360,000 screws a year are needed for a wire clamp. The screw stands with its tip on a brass bar and, as it turns, draws a steel cage upward by an M3 x 0.5 thread. The screw itself does not travel.

Measure from the bar's top face. The cage's threaded roof is 1.85 mm thick overall. Its underside sits at 0 when the clamp is open, at 1.3 mm with the thickest wire and at 4.2 mm when closed. The plastic housing has a 3.3 mm bore up to a shoulder at 7.5 mm. Above that is a 5 mm well, closed at 10.5 mm by a lip with a 4 mm opening, through which the screwdriver comes. The lip is hot-formed once the screw is in.

Tightening torque is 0.5 N m. The screwdriver pushes with up to 100 N, which the shoulder should take. Turned too far back, the screw must not force the cage against its stop. The air is dry.

A small headed part in this number is cold headed from 23MnB4 wire, its thread rolled, then hardened and plated.

The length from tip to head is 7.5 mm, so the tip meets the bar just as the head meets the shoulder. The head is 4.7 mm across and 2.1 mm high. It fits the well, cannot pass the 4 mm lip, and has 0.9 mm to rise. A slot, 0.8 mm wide and 1 mm deep, takes the screwdriver.

The first 1 mm is a plain point of 2.3 mm diameter, with full thread from 1.3 mm. With the thickest wire the whole roof is on full thread. When the clamp is fully open, the lower part of the roof is round the plain point. Turned further back, the screw climbs those 0.9 mm and leaves the thread, so it stops pushing the cage.

At 0.5 N m the thrust is about 0.5 / (0.2 x 0.003) = 830 N. The point, at 4.15 mm², is the smallest section and sees 200 MPa. The thread's 2.39 mm core above the cage is worse off, as it carries the whole torque: 16 x 500 / (3.14 x 2.39³) = 190 MPa in shear, which counts as 320 MPa in tension. Hardened to class 8.8, the steel yields at 640 MPa, so both hold. Under the head, 0.5 mm of plain 2.7 mm shank gives the thread room to end.

CAD program (CadQuery, mm):

```python
"""Clamp screw."""

import cadquery as cq

THREAD, THREAD_PITCH, SCREW_L, SHANK_D = 3, 0.5, 7.5, 2.7
POINT_D, POINT_L = 2.3, 1  # plain: the cage's whole roof is on full thread with wires up to 2.9 across, and leaves it when the screw is turned back past fully open
HEAD_D, HEAD_H, HEAD_R, DRIVE_W, DRIVE_DEPTH = 4.7, 2.1, 0.3, 0.8, 1

screw = (
    cq.Workplane("XZ")
    .polyline([(0, 0), (POINT_D / 2, 0), (POINT_D / 2, POINT_L), (THREAD / 2, POINT_L + 0.3), (THREAD / 2, SCREW_L - THREAD_PITCH),
               (SHANK_D / 2, SCREW_L - THREAD_PITCH), (SHANK_D / 2, SCREW_L), (HEAD_D / 2, SCREW_L), (HEAD_D / 2, SCREW_L + HEAD_H), (0, SCREW_L + HEAD_H)])
    .close()
    .revolve(360, (0, 0, 0), (0, 1, 0))
    .edges("%CIRCLE")
    .edges(cq.selectors.RadiusNthSelector(-1))
    .fillet(HEAD_R)
)
drive = cq.Workplane("XY", origin=(0, 0, SCREW_L + HEAD_H)).box(2 * HEAD_D, DRIVE_W, 2 * DRIVE_DEPTH)

result = screw.cut(drive)
```
